Outer skin for the leading end of an AGV, 200 a year. Seen from outside: x to the right, z up from the floor, y outward from mid-vehicle.

It slips over side walls with outer faces at x ±283 and M4 threads at y 466, z 76, 208, 340. Side panels end at y 450. Caster wheels sweep 95 mm round x ±185, y 530.

It must let through:
- a laser scanner at y 635, z 180, which looks 180° ahead
- charging block 124 × 50, z 103, face at y 678
- ultrasonic sensors M18, x ±141, z 143
- 22 mm devices: x ±215 at z 332; x −215 at z 265
- a lamp, 215 mm wide at the top edge (z 368), 169 at z 328
- cooling air

Keep within y 700 and 20 mm off the floor. People brush past it and trolleys knock it. Two 4 mm steel rims, welded inside it later, stiffen it: one round the front at z 25, from y 580 outward, and one at z 362 under the cover.

At 200 a year a pressing tool doesn't pay, so the skin must come from flat sheet. I laser all openings in 2 mm DC01 and roll it: a front of 640 mm radius, corners of 40 mm, straight flanks. No surface curves two ways. It spans z 25 to 368 and ends at y 680.

Inside it measures 567 mm, half a millimetre a side more than the walls, so it slides on. The casters' sweep, out to x 280, stays 3.5 mm clear.

The scanner's slot is 30 mm high and runs to x ±240. There the front lies at y 633, just behind the scanner's axis, so it sees the full half circle. The charging window leaves 2 mm round its block, and the notch for the lamp is open at the top. A slot of 92 × 20 mm in each flank passes air. All cut edges are brushed to a 0.3 mm break after rolling, for hands and for the paint.

The model, in CadQuery:

```python
"""Tail shell, for the end that leads. Its rounded front, called the nose below, points to -y here: y 680 in the brief is y -680."""

import cadquery as cq
import math

CLEAR = {3: 3.4, 4: 4.5, 5: 5.5, 6: 6.6, 8: 9, 10: 11}  # ISO 273 clearance holes
HALF_LENGTH, HALF_WIDTH, SKIRT_Z, TOP_Z = 680, 285, 25, 368
NOSE_R, NOSE_ANGLE, CORNER_R = 640, 23.5, 40
SKIN = 2
EDGE_BREAK = 0.3  # on the sheet's cut edges, brushed by hand after rolling
SEAM_Y, SEAM_GAP = 451, 2
SHELL_PLAY = 0.5
SHELL_SCREW_Y, SHELL_SCREW_Z = 466, (76, 208, 340)
NOTCH_TOP, NOTCH_BOTTOM, NOTCH_Z = 108, 85, 328  # half widths of the lamp notch, and its sill
SONAR_X, SONAR_Z, SONAR_HOLE = 141, 143, 18.5
BUTTON_X, BUTTON_Z, BUTTON_HOLE = 215, 332, 22.3  # IEC 60947-5-1 panel hole
VENT_Y, VENT_Z, VENT_HIGH = (482, 574), 221, 20
SCAN_Z, SCAN_SLOT, SCAN_HALF = 180, 30, 240  # the scanner's slot in the tail, 180 degrees wide and below the 200 test piece of ISO 3691-4
CHARGE_Z = 103
CHARGE_WIDE = 124
CHARGE_HIGH = 50
CHARGE_SOCKET_Z = 265
SHELL_HALF = HALF_WIDTH + SHELL_PLAY
NOSE_CENTRE = NOSE_R - HALF_LENGTH


def end_plan(inset, back=SEAM_Y + SEAM_GAP / 2, z=0):
    """The rounded end of the body in plan, from the seam to the tip."""
    s, c = math.sin(math.radians(NOSE_ANGLE)), math.cos(math.radians(NOSE_ANGLE))
    land = (SHELL_HALF - NOSE_R * s - CORNER_R * (1 - s)) / c
    big, small, half = NOSE_R - inset, CORNER_R - inset, SHELL_HALF - inset
    a = (big * s, NOSE_CENTRE - big * c)
    b = (a[0] + land * c, a[1] + land * s)
    flank = (half, b[1] + small * c)
    other = lambda p: (-p[0], p[1])
    return (
        cq.Workplane("XY", origin=(0, 0, z))
        .moveTo(*other(a))
        .threePointArc((0, NOSE_CENTRE - big), a)
        .lineTo(*b)
        .tangentArcPoint(flank, relative=False)
        .lineTo(half, -back)
        .lineTo(-half, -back)
        .lineTo(*other(flank))
        .tangentArcPoint(other(b), relative=False)
        .close()
    )


def nose_y(x):
    return NOSE_CENTRE - math.sqrt(NOSE_R**2 - x**2)


def nose_hole(x, z, d):
    """A cutter through the nose's arc, square to the skin."""
    out = cq.Vector(x, nose_y(x) - NOSE_CENTRE, 0) / NOSE_R
    start = cq.Vector(0, NOSE_CENTRE, z) + out * (NOSE_R + 2)
    plane = cq.Plane(origin=start, xDir=cq.Vector(0, 0, 1).cross(out), normal=out)
    return cq.Workplane(plane).circle(d / 2).extrude(-8)


def notch():
    """The lamp's trapezoid, seen from the front."""
    flare = (NOTCH_TOP - NOTCH_BOTTOM) / (TOP_Z - NOTCH_Z)
    top = TOP_Z + 5
    half = NOTCH_BOTTOM + flare * (top - NOTCH_Z)
    low = (-NOTCH_BOTTOM, NOTCH_Z)
    outline = (
        cq.Sketch()
        .polygon([low, (NOTCH_BOTTOM, NOTCH_Z), (half, top), (-half, top), low])
        .vertices("<Y")
        .fillet(10)
    )
    return cq.Workplane("XZ").placeSketch(outline).extrude(HALF_LENGTH + 5)


def cut_edges(shell):
    """Where the shell's two skins meet its cut faces."""
    skins = [
        face
        for face in shell.faces().vals()
        if face.Area() > SKIN * sum(edge.Length() for edge in face.Edges())
    ]
    edges = [edge for face in skins for edge in face.Edges()]
    return [edge for edge in edges if sum(edge.isSame(e) for e in edges) == 1]


shell = (
    end_plan(0, z=SKIRT_Z)
    .extrude(TOP_Z - SKIRT_Z)
    .cut(end_plan(SKIN, back=0).extrude(TOP_Z))
    .cut(notch())
)

for x in (-SONAR_X, SONAR_X):
    shell = shell.cut(nose_hole(x, SONAR_Z, SONAR_HOLE))
for x, z in ((-BUTTON_X, BUTTON_Z), (BUTTON_X, BUTTON_Z), (-BUTTON_X, CHARGE_SOCKET_Z)):
    shell = shell.cut(nose_hole(x, z, BUTTON_HOLE))

screws = (
    cq.Workplane("YZ")
    .pushPoints([(-SHELL_SCREW_Y, z) for z in SHELL_SCREW_Z])
    .circle(CLEAR[4] / 2)
    .extrude(SHELL_HALF + 1, both=True)
)
shell = shell.cut(screws)

# air slots in both flanks
vents = (
    cq.Workplane("YZ", origin=(0, -sum(VENT_Y) / 2, VENT_Z))
    .slot2D(VENT_Y[1] - VENT_Y[0], VENT_HIGH)
    .extrude(SHELL_HALF + 1, both=True)
)
shell = shell.cut(vents)

# charging window
window = (
    cq.Workplane("XZ", origin=(0, 0, CHARGE_Z))
    .rect(CHARGE_WIDE + 4, CHARGE_HIGH + 4)
    .extrude(HALF_LENGTH + 5)
    .edges("|Y")
    .fillet(2)
)
shell = shell.cut(window)

# the scanner's slot
scan_y = 2 * nose_y(SCAN_HALF) - NOSE_CENTRE
scan = (
    cq.Workplane("XY", origin=(0, 0, SCAN_Z))
    .polyline([(0, NOSE_CENTRE), (-2 * SCAN_HALF, scan_y), (2 * SCAN_HALF, scan_y)])
    .close()
    .extrude(SCAN_SLOT / 2, both=True)
)
shell = shell.cut(scan)

result = shell.newObject(cut_edges(shell)).chamfer(EDGE_BREAK)
```
